In a hand dolly for slabs, this upright carries the clamp screw. Measure from the middle of its bolt pattern, with x pointing away from the slab and z up.

- Its inner face bears on a packing at x = −31.75, for z within ±31.75. Four 9.5 mm bolts along x, at y and z = ±22.2, with heads 14.3 mm across flats, pull with 5 kN each.
- The screw's axis runs along x at z = 120.7. Its nut sits inside the post and pushes outward with 3.8 kN. The nut has a 50.8 mm flange, an 18.95 mm pilot 3.2 mm long, and two 4.8 mm screws from outside at y = ±15.9. It must be fitted from the slab's side.
- A pad 50 mm across and 23.5 mm thick must withdraw until its face is 1.1 mm behind the inner face. Tilted, it reaches 25.9 mm from the axis.
- A push-in plug closes the top: ribs for a 57.15 mm square, head 62 mm square with 3 mm corners.
- Passing panes must not be chipped.
- Yearly need: 1,500.

Nut, pad and plug all go inside, so this is a hollow post: 6061-T6 square tube, 63.5 × 3.2 mm, sawn to 190.5 mm and milled.

The inner wall has a 54 mm round opening on the screw's axis. It clears the tilted pad by 1.1 mm and also lets the 50.8 mm nut flange in. A 41.3 mm slot runs from it to the top. The cut stays in the inner wall, so the side walls are whole.

Around the screw, the outer wall has only a 19.05 mm pilot hole and two 5.2 mm screw holes. The flange presses on it close to the side walls.

Bending is worst at the upper bolt holes, 98.4 mm below the screw: 374 N m over 11,070 mm³, or 34 MPa. The bolt heads reach over the side walls there. The top corners are bevelled back to the plug's rounded head to protect panes.

CAD program (CadQuery, mm):

```python
"""Screw post."""

from math import radians, sqrt, tan
import cadquery as cq

INCH = 25.4
TUBE = 2.5 * INCH
TUBE_WALL = INCH / 8
TUBE_CORNER = 0.8
POST_LENGTH = 7.5 * INCH
POST_BEVEL = 2.2  # each top corner is taken back so far, to the plug's round corner, so that it can't chip a pane
POST_BEVEL_LEAN = 30  # degrees from upright
BOLT_SPACING = 1.75 * INCH  # heads and nuts reach over the posts' side walls, which carry their load
BOLT_HOLE = 25 / 64 * INCH
SCREW_BELOW_TOP = 1.5 * INCH
KEYHOLE_D = 2.125 * INCH  # the pad withdraws into it
KEYHOLE_SLOT = 1.625 * INCH
KEYHOLE_CORNER = 5
TYRE_D = 8 * INCH
PILOT_HOLE = 3 / 4 * INCH
BUTTON_HOLE = 5.2
BUTTON_SPACING = 1.25 * INCH
AXLE_Z = TYRE_D / 2
POST_FOOT_Z = AXLE_Z - TUBE / 2
POST_TOP_Z = POST_FOOT_Z + POST_LENGTH
SCREW_Z = POST_TOP_Z - SCREW_BELOW_TOP
BOLT_PATTERN = [(a * BOLT_SPACING / 2, b * BOLT_SPACING / 2) for a in (-1, 1) for b in (-1, 1)]


def tube_section():
    return (
        cq.Sketch()
        .rect(TUBE, TUBE)
        .vertices()
        .fillet(TUBE_CORNER)
        .reset()
        .rect(TUBE - 2 * TUBE_WALL, TUBE - 2 * TUBE_WALL, mode="s")
    )


def make_fixed_post():
    """Origin: the middle of the bolt pattern."""
    post = cq.Workplane("XY", origin=(0, 0, -TUBE / 2)).placeSketch(tube_section()).extrude(POST_LENGTH)
    corner, top = TUBE / sqrt(2), POST_LENGTH - TUBE / 2
    bevel = (
        cq.Workplane("XZ")
        .polyline([(corner - POST_BEVEL, top), (corner, top - POST_BEVEL / tan(radians(POST_BEVEL_LEAN))), (corner, top)])
        .close()
        .extrude(TUBE_WALL, both=True)
    )
    for diagonal in range(45, 360, 90):
        post = post.cut(bevel.rotate((0, 0, 0), (0, 0, 1), diagonal))
    bolts = cq.Workplane("YZ").pushPoints(BOLT_PATTERN).circle(BOLT_HOLE / 2).extrude(TUBE, both=True)
    return post.cut(bolts)


def keyhole(plane):
    """About the screw's axis, open toward +y: the round for the pad, and a slot up to the post's top."""
    slot, top = KEYHOLE_SLOT / 2, SCREW_BELOW_TOP
    shoulder = sqrt((KEYHOLE_D / 2) ** 2 - slot**2)
    return (
        plane.moveTo(slot, top)
        .lineTo(slot, shoulder)
        .threePointArc((0, -KEYHOLE_D / 2), (-slot, shoulder))
        .lineTo(-slot, top)
        .close()
        .extrude(TUBE_WALL)
    )


inner_wall = cq.Workplane("YZ", origin=(-TUBE / 2, 0, SCREW_Z - AXLE_Z))
outer_wall = cq.Workplane("YZ", origin=(TUBE / 2, 0, SCREW_Z - AXLE_Z))

post = (
    make_fixed_post()
    .cut(keyhole(inner_wall))
    .edges("|X")
    .filter(lambda e: abs(abs(e.Center().y) - KEYHOLE_SLOT / 2) < 1e-4)
    .fillet(KEYHOLE_CORNER)
)
post = (
    post.copyWorkplane(outer_wall)
    .pushPoints([(0, 0)])
    .hole(PILOT_HOLE, TUBE_WALL)
    .pushPoints([(-BUTTON_SPACING / 2, 0), (BUTTON_SPACING / 2, 0)])
    .hole(BUTTON_HOLE, TUBE_WALL)
)

result = post
```
